The car holds its steering servo by this lid, which also closes the gear room. Datum: centre of the servo's base, z up, x toward the lead; mm.
- Seam z 18.8, outline 36×15.2; the case's lips stand 1.3 high, 0.8 inside the outline.
- Mounts touch at z 22.3: four 4.2 holes on 43.2×7.4, opened outward by 2.5 slots.
- Output gear, x 9: wheel 12.62, z 24.7 to 29.2; journal 5.95 above it, 38 N.
- Its stop lug, 2.4 wide at radius 3.9 to 5.15, reaches z 30.4 and points to +x at mid-travel. Stop it at ±90° against 0.25 N m.
- Steady a 1.2 pin at x 0.7, ending at z 30.2, 46 N; its gear has an 11.56 wheel at z 21.6 to 24.3 and ends at z 29.1.
- Hold a 1.0 pin at x -6.4, z 19.55 to 27.55; its gear, loaded by 22 N, has a 12.04 wheel at z 19.6 to 21.2 and ends at z 24.7.
- Four 1.6 screws at x ±16.3, y ±5.9 reach z 22.9.
- Dusty tracks; 100,000 a year.

Ears, bearing, stops and pin seats have to stay in line, so one moulding in 30% glass-filled nylon forms them all. The mould parts at the seam, and its core steps up under the ears. The skirt below them is drafted the other way.

- A 7.5 mm collar with a 6.01 mm bore guides the journal and keeps the wheel down.
- Round it runs a groove for the lug. Its ends lie 1.2 mm behind the axis, half the lug's width, so contact comes at exactly ±90°.
- The 1 mm pin is pressed 2.75 mm into a boss. Ribs and a bulkhead brace that boss and the roof.
- The 1.2 mm pin's end has a close pilot. 46 N on about 0.7 mm of it is 55 MPa, which needs a stall test.
- Screws form their thread in 1.35 mm pilots and bite about 4 mm.

Walls are mostly 1.5 mm, but about 1 mm beside the output wheel, which is nearly as wide as the case.

CAD program (CadQuery, mm):

```python
"""Top cover."""

from math import radians, tan
import cadquery as cq

LENGTH, WIDTH, CORNER_R = 36, 15.2, 0.8
UPPER_SEAM = 18.8
DRAFT = 0.5
SLOPE = tan(radians(DRAFT))
PLAY, ROOM = 0.05, 0.1  # a side: a close and an easy clearance
BLEND = 0.3  # radius of inside corners
LEAD_IN, FINE_LEAD_IN = 0.3, 0.15  # chamfer of bores and posts, and of the pins and their short seats
OUTPUT_PLAY = 0.06
SEAT_PLAY = 0.01
PIN_PRESS = 0.012  # the short pin is this much thicker than its seat
END_PLAY = 0.1  # over the top gear of each axis
CRUSH_R = 0.3
FINE_CRUSH = 0.05
EAR_SPAN, EAR_UNDER, EAR_TOP = 49.2, 22.3, 24
EAR_HOLE_D, EAR_SLOT_W, EAR_PITCH_X, EAR_PITCH_Y = 4.2, 2.5, 43.2, 7.4
SHOULDER_END, SHOULDER_TOP, SHOULDER_X = 27.5, 30.3, 9.7
STEP_X, STEP_Z = -10.1, 29.3
EDGE_R, SHOULDER_R, CROWN_R, HOOD_R, ROOT_R = 0.45, 0.55, 1.5, 0.25, 0.25  # side edges, shoulder corners, their crown, hood corners, hollow blends
HOOD_W, HOOD_TOP = 13, 31
RAMP_FOOT_X, RAMP_TOP_X, NOSE_FOOT_X, NOSE_TOP_X = -17.1, -13.5, 17.4, 16.2
FRAME_X, FRAME_L, FRAME_RIM, FRAME_H, FRAME_LEAN = -7.6, 8.7, 0.55, 0.4, 0.1
FINE_R = 0.12  # the hood's long edges, and the label panel's hollow edge
DIMPLE_X, DIMPLE_D, DIMPLE_DEPTH, PIP_D, PIP_H = -6, 1.9, 0.35, 0.6, 0.2
BOSS_D, BOSS_TOP, BOSS_R = 11.7, 31.7, 0.3
COVER_WALL = 1.5
CEILING = HOOD_TOP - COVER_WALL
COVER_BOSS_D, PILOT_D, PILOT_DEPTH = 4, 1.35, 7.6  # screw bosses, cored to the roof
COLLAR_D, LUG_WAY_D, LUG_WAY_TOP = 7.5, 10.6, 30.55  # collar round the shaft bore, and the stop lug's groove outside it
SOCKET_D = 3.4  # bosses that take the pins
BULKHEAD_X, ROOF_RIB_PITCH = -14, 3.3  # a wall that closes the gear room, and ribs over the second gear
WELL = 0.7
WELL_FLOOR = UPPER_SEAM - WELL
LIP_W, LIP_H, LIP_SIDE_L, LIP_END_L = 0.8, 1.3, 27, 6.6  # locating lips at both seams
UPPER_LIP_INSET = 0.8
INNER_WALL = 1.5
TOWER_UNDER = 19.5
THRUST_PAD = 0.2  # under the first gear
SCREW_INSET = 1.7
SCREWS = [(i * (LENGTH / 2 - SCREW_INSET), j * (WIDTH / 2 - SCREW_INSET)) for i in (-1, 1) for j in (-1, 1)]
OUTPUT_X = 9
MIDDLE_X, MOTOR_X = 0.7, -6.4
WHEEL_2_TIP_D, WHEEL_4_TIP_D = 12.04, 12.62
FIRST_Z = WELL_FLOOR + THRUST_PAD + PLAY
FIRST_H = 3.2
SECOND_Z = 19.6
SECOND_H = 5.1
THIRD_Z = FIRST_Z + FIRST_H + PLAY
THIRD_H = 7.5
OUTPUT_Z, OUTPUT_FACE = 24.7, 4.5
TIP_ROOM = 0.2  # between tooth tips and the case
LUG_W = 2.4
JOURNAL_D = 5.95
MIDDLE_PIN_D, MIDDLE_PIN_L, MIDDLE_PIN_Z = 1.2, 15, 15.2
SHORT_PIN_D, SHORT_PIN_L, SHORT_PIN_Z = 1, 8, TOWER_UNDER + PLAY


def side_view(*corners):
    """An outline in the XZ plane from corners (x, z) or (x, z, radius)."""
    points = [c[:2] for c in corners]
    view = cq.Sketch().polygon([*points, points[0]])
    for x, z, radius in (c for c in corners if len(c) == 3):
        view = view.reset().vertices(cq.selectors.NearestToPointSelector((x, z, 0))).fillet(radius)
    return view.reset()


def across(*corners):
    """A side view extruded by WIDTH to both sides."""
    return cq.Workplane("XZ", origin=(0, WIDTH, 0)).placeSketch(side_view(*corners)).extrude(2 * WIDTH)


def turned(*corners):
    """A solid of revolution about Z from corners (r, z) or (r, z, radius)."""
    return cq.Workplane("XZ").placeSketch(side_view(*corners)).revolve(360, (0, 0), (0, 1))


def peg(d, tip, root):
    """A drafted round boss or core pin, d across at its tip."""
    return turned((0, tip), (d / 2, tip), (d / 2 + abs(root - tip) * SLOPE, root), (0, root))


def bore(d, mouth, end, lead_in=LEAD_IN):
    """A straight hole from its chamfered mouth to its end."""
    way = 1 if end > mouth else -1
    return turned((0, mouth), (d / 2 + lead_in, mouth), (d / 2, mouth + way * lead_in), (d / 2, end), (0, end))


def crush_rib(root, tip):
    """A thin round rib, CRUSH_R at its root, with a lead-in at its tip."""
    r, lead_in = CRUSH_R - abs(tip - root) * SLOPE, 2 * LEAD_IN * (1 if tip > root else -1)
    return turned((0, root), (CRUSH_R, root), (r, tip - lead_in), (r / 4, tip), (0, tip))


def press_seat(d, mouth, floor):
    """A pin's seat: only lightly tight, so the boss doesn't split, with three crush ribs that still grip in a wide one."""
    rib = crush_rib(floor, mouth + (LEAD_IN if floor > mouth else -LEAD_IN)).val()
    ribs = cq.Workplane().polarArray(d / 2 + CRUSH_R - FINE_CRUSH, 0, 360, 3).eachpoint(lambda loc: rib.moved(loc))
    return bore(d - PIN_PRESS, mouth, floor).cut(ribs)


def block(length, width, root, tip, radius=0, tip_radius=0):
    """A drafted block, pocket or rib on the Z axis, length by width at its root."""
    plan = cq.Sketch().rect(length, width)
    if radius:
        plan = plan.vertices().fillet(radius).reset()
    plane = cq.Plane((0, 0, root), (1, 0, 0), (0, 0, 1 if tip > root else -1))
    solid = cq.Workplane(plane).placeSketch(plan).extrude(abs(tip - root), taper=DRAFT)
    if tip_radius:
        solid = solid.faces(">Z" if tip > root else "<Z").edges().fillet(tip_radius)
    return solid


def side_edges(part, over):
    """The edges of a part's two broad sides that lie higher than over."""
    sides = part.faces().filter(lambda face: abs(face.normalAt().y) > 0.99).sort(lambda face: face.Area())[-2:]
    return sides.edges().filter(lambda edge: edge.Center().z > over + 0.1)


def wheel_room(tip_d):
    """Diameter of the room that a wheel turns in."""
    return tip_d + 2 * TIP_ROOM


def lips(inset, ends, outward=0.0, inward=0.0):
    """Plan of the locating lips, whose outer faces stand inset from the case's outline; grown outward and inward, it is their rebates'."""
    width, inset = LIP_W + outward + inward, inset - outward
    side_y = (WIDTH - 2 * inset - width) / 2
    return (
        cq.Sketch()
        .push([(0, -side_y), (0, side_y)])
        .rect(LIP_SIDE_L + 2 * inward, width)
        .reset()
        .push([(end * (LENGTH / 2 - inset - width / 2), 0) for end in ends])
        .rect(width, LIP_END_L + 2 * inward)
        .reset()
    )


def cover_room():
    # The hollow of the top cover, with its bosses, sockets and stops
    end, foot, roof = LENGTH / 2 - COVER_WALL, SHOULDER_END - COVER_WALL, SHOULDER_TOP - COVER_WALL
    ramp, nose = 0.5 * COVER_WALL, 0.7 * COVER_WALL  # how far the inner corners of the hood's two slopes move in
    collar = OUTPUT_Z + OUTPUT_FACE + END_PLAY
    lean = (foot - UPPER_SEAM) * SLOPE
    hood = across((RAMP_FOOT_X + ramp, foot - 1), (RAMP_FOOT_X + ramp, foot), (RAMP_TOP_X + ramp, CEILING, 2 * BLEND),
                  (NOSE_TOP_X - nose, CEILING, 2 * BLEND), (NOSE_FOOT_X - nose, foot), (NOSE_FOOT_X - nose, foot - 1))
    hood = hood.intersect(block(LENGTH, HOOD_W - 2 * COVER_WALL, foot - 1, HOOD_TOP))
    hood = side_edges(hood, foot - 1).fillet(BLEND)

    room = across((-end, UPPER_SEAM), (-end + lean, foot + 0.2, 2 * BLEND), (STEP_X + nose, STEP_Z - COVER_WALL + 0.15, BLEND),
                  (-SHOULDER_X + nose, roof, 2 * BLEND), (SHOULDER_X - 0.2, roof, 2 * BLEND), (end - lean, foot + 0.3, 2 * BLEND),
                  (end, UPPER_SEAM))
    room = room.intersect(block(LENGTH, WIDTH - 2 * COVER_WALL, UPPER_SEAM, HOOD_TOP))
    room = side_edges(room, UPPER_SEAM).fillet(BLEND)
    room = room.union(hood)

    # shaft bore, in a collar that keeps the output gear down; room for its wheel under the sloping shoulders
    r = wheel_room(WHEEL_4_TIP_D) / 2
    wheel = turned((0, UPPER_SEAM), (r + (collar - UPPER_SEAM) * SLOPE, UPPER_SEAM), (r, collar, 2 * BLEND), (0, collar))
    room = (
        room.cut(peg(2 * (r + BLEND), collar, HOOD_TOP).translate((OUTPUT_X, 0, 0)))
        .union(wheel.translate((OUTPUT_X, 0, 0)))
        .union(bore(JOURNAL_D + OUTPUT_PLAY, collar, BOSS_TOP).translate((OUTPUT_X, 0, 0)))
    )

    # groove for the lug; its two ends are the stops
    groove_h = LUG_WAY_TOP - collar
    groove = (
        cq.Workplane(origin=(OUTPUT_X, 0, collar))
        .circle(LUG_WAY_D / 2)
        .circle(COLLAR_D / 2)
        .extrude(groove_h)
        .intersect(
            cq.Workplane(origin=(OUTPUT_X - LUG_W / 2, 0, collar))
            .box(LUG_WAY_D, WIDTH, groove_h, centered=(False, True, False))
        )
    )
    room = room.union(groove)

    # socket for the free end of the middle pin
    mouth = THIRD_Z + THIRD_H + END_PLAY
    socket = bore(MIDDLE_PIN_D + SEAT_PLAY, mouth, MIDDLE_PIN_Z + MIDDLE_PIN_L + END_PLAY, FINE_LEAD_IN)
    room = room.cut(peg(SOCKET_D, mouth, CEILING).translate((MIDDLE_X, 0, 0))).union(socket.translate((MIDDLE_X, 0, 0)))

    # bulkhead and ribs that brace the short pin's boss and the roof between the pins
    mouth = SECOND_Z + SECOND_H + END_PLAY
    room = room.cut(block(INNER_WALL, WIDTH, HOOD_TOP, UPPER_SEAM + ROOM).translate((BULKHEAD_X, 0, 0)))
    spine = MOTOR_X + ROOF_RIB_PITCH - BULKHEAD_X
    room = room.cut(block(spine, INNER_WALL, HOOD_TOP, mouth + ROOM).translate((BULKHEAD_X + spine / 2, 0, 0)))
    for i in (-1, 0, 1):
        room = room.cut(block(INNER_WALL, WIDTH, HOOD_TOP, mouth + ROOM).translate((MOTOR_X + i * ROOF_RIB_PITCH, 0, 0)))
    room = room.cut(peg(SOCKET_D, mouth, HOOD_TOP).translate((MOTOR_X, 0, 0)))
    room = room.union(press_seat(SHORT_PIN_D, mouth, SHORT_PIN_Z + SHORT_PIN_L).translate((MOTOR_X, 0, 0)))

    # rebates for the middle case's lips, and room for the second wheel
    rebates = (
        cq.Workplane(origin=(0, 0, UPPER_SEAM))
        .placeSketch(lips(UPPER_LIP_INSET, [-1, 1], PLAY, 3 * ROOM))
        .extrude(LIP_H + ROOM)
    )
    room = room.union(rebates).union(peg(wheel_room(WHEEL_2_TIP_D), THIRD_Z, UPPER_SEAM).translate((MOTOR_X, 0, 0)))

    # screw bosses with their pilot holes
    for x, y in SCREWS:
        room = room.cut(peg(COVER_BOSS_D, UPPER_SEAM, HOOD_TOP).translate((x, y, 0)))
        room = room.union(bore(PILOT_D, UPPER_SEAM, UPPER_SEAM + PILOT_DEPTH).translate((x, y, 0)))
    return room


end, tip = LENGTH / 2, EAR_SPAN / 2
lean, tip_lean = (SHOULDER_END - EAR_TOP) * SLOPE, (EAR_TOP - EAR_UNDER) * SLOPE
frame = (FRAME_X - FRAME_L / 2, FRAME_X + FRAME_L / 2)
hood = across((RAMP_FOOT_X, SHOULDER_END - 0.5), (RAMP_FOOT_X, SHOULDER_END), (RAMP_TOP_X, HOOD_TOP, HOOD_R),
              (frame[0] - FRAME_LEAN, HOOD_TOP), (frame[0], HOOD_TOP + FRAME_H), (frame[1], HOOD_TOP + FRAME_H),
              (frame[1] + FRAME_LEAN, HOOD_TOP), (NOSE_TOP_X, HOOD_TOP, HOOD_R), (NOSE_FOOT_X, SHOULDER_END),
              (NOSE_FOOT_X, SHOULDER_END - 0.5))
hood = hood.intersect(block(LENGTH, HOOD_W + 0.1, SHOULDER_END - 2, BOSS_TOP))
hood = side_edges(hood, SHOULDER_END).fillet(FINE_R)

# ears and shoulders, on a skirt that is drafted the other way under the ears
cover = across((-tip, EAR_UNDER), (-tip + tip_lean, EAR_TOP), (-end, EAR_TOP, ROOT_R), (-end + lean, SHOULDER_END, SHOULDER_R),
               (STEP_X, STEP_Z, ROOT_R), (-SHOULDER_X, SHOULDER_TOP, SHOULDER_R), (SHOULDER_X, SHOULDER_TOP, CROWN_R),
               (end - lean, SHOULDER_END, SHOULDER_R), (end, EAR_TOP, ROOT_R), (tip - tip_lean, EAR_TOP), (tip, EAR_UNDER))
cover = cover.union(block(LENGTH, WIDTH + 0.12, EAR_UNDER, UPPER_SEAM, CORNER_R + 0.1))
cover = cover.intersect(block(EAR_SPAN + 2, WIDTH, UPPER_SEAM, HOOD_TOP))
cover = side_edges(cover, EAR_UNDER).fillet(EDGE_R)

# gear hood with its label frame and dimple
cover = cover.union(hood)
panel = block(FRAME_L - 2 * FRAME_RIM, HOOD_W - 2 * FRAME_RIM, HOOD_TOP + FRAME_H, HOOD_TOP, 2 * FINE_R, FINE_R)
cover = cover.cut(panel.translate((FRAME_X, 0, 0)))
dish = HOOD_TOP - DIMPLE_DEPTH
dimple = turned((0, HOOD_TOP), (DIMPLE_D / 2, HOOD_TOP), (DIMPLE_D / 2 - DIMPLE_DEPTH, dish, DIMPLE_DEPTH), (PIP_D / 2, dish),
                (PIP_D / 3, dish + PIP_H), (0, dish + PIP_H))
cover = cover.cut(dimple.translate((DIMPLE_X, 0, 0)))

# shaft boss
boss = turned((0, CEILING), (BOSS_D / 2 + 0.4, CEILING), (BOSS_D / 2 + 0.4, HOOD_TOP), (BOSS_D / 2 + 0.05, HOOD_TOP, ROOT_R),
              (BOSS_D / 2, BOSS_TOP, BOSS_R), (0, BOSS_TOP))
cover = cover.union(boss.translate((OUTPUT_X, 0, 0)))

# mounting holes, open to the tips
holes = (
    cq.Workplane(origin=(0, 0, EAR_UNDER))
    .rarray(EAR_PITCH_X, EAR_PITCH_Y, 2, 2)
    .circle(EAR_HOLE_D / 2)
    .extrude(EAR_TOP - EAR_UNDER)
)
slots = (
    cq.Workplane(origin=(0, 0, EAR_UNDER))
    .rarray(EAR_SPAN, EAR_PITCH_Y, 2, 2)
    .rect(EAR_SPAN - EAR_PITCH_X, EAR_SLOT_W)
    .extrude(EAR_TOP - EAR_UNDER)
)
cover = cover.cut(holes).cut(slots)

result = cover.cut(cover_room())
```
